On the iron base of a robot, a steel stop lever swings on this pin. The lever moves freely in normal work and takes a heavy blow if the turret runs away. Distances count from the base's milled face.

- Base: a 30 mm H7 bore through a wall 31 mm thick, open on the inside.
- Lever: 25 mm thick, with a 32.5 mm bore; it must swing without binding and must not come off.
- Load in a crash: 47 kN across the pin, at the middle of the lever.
- The pin must come out again from inside the base, so that a damaged lever can be changed.
- 500 a year.

A plain shouldered pin does all this without a screw that a blow could loosen. Its 30.03 mm shank is pressed 30 mm deep into the base, and can be driven out from the open inner end.

The journal is 32 mm in diameter and 26 mm long, so the lever has 0.5 mm of play on each side. The pin is pressed in until the step between shank and journal is level with the base's face. A head of 42 mm, 3 mm thick, keeps the lever on.

In a crash, 47 kN acts 13 mm from the face. That bends the 30 mm shank by 610 Nm, or 230 MPa, and shears it by 66 MPa. Hardened and tempered 42CrMo4 bears this well. The pin is turned from bar in two holdings; only the press seat is ground, since the lever's fit is loose.

CAD program (build123d, mm):

```python
"""Dog pin."""

from typing import NamedTuple
from build123d import *

class Round(NamedTuple):
    """A turned shape along Z from start. Outside and bore are steps of (diameter, end)."""
    start: float
    outer: list
    inner: list = ()
    edge: float = 0.5

    def contour(self, steps, sense):
        points, z, last = [], self.start, len(steps) - 1
        for k, (d, end) in enumerate(steps):
            for at, way, other in ((z, 1, k - 1), (end, -1, k + 1)):
                drop = sense * (d - steps[other][0]) / 2 if 0 <= other <= last else 9
                broken = [(d / 2 - sense * self.edge, at), (d / 2, at + way * self.edge)][::way]
                points += broken if d and self.edge and drop > self.edge else [(d / 2, at)]
            z = end
        return points

    @property
    def outside(self):
        return self.contour(self.outer, 1)

    @property
    def inside(self):
        return self.contour(self.inner or [(0, self.outer[-1][1])], -1)


def turn(shape):
    revolve(Plane.XZ * Face(Wire.make_polygon(shape.outside + shape.inside[::-1])), Axis.Z)


DOG_T = 25
DOG_PLAY = 0.5
DOG_PIN = Round(-30, [(30.03, 0), (32, DOG_T + 2 * DOG_PLAY), (42, DOG_T + 2 * DOG_PLAY + 3)])  # it is driven out from inside the base

with BuildPart() as pin:
    turn(DOG_PIN)

result = pin.part
```
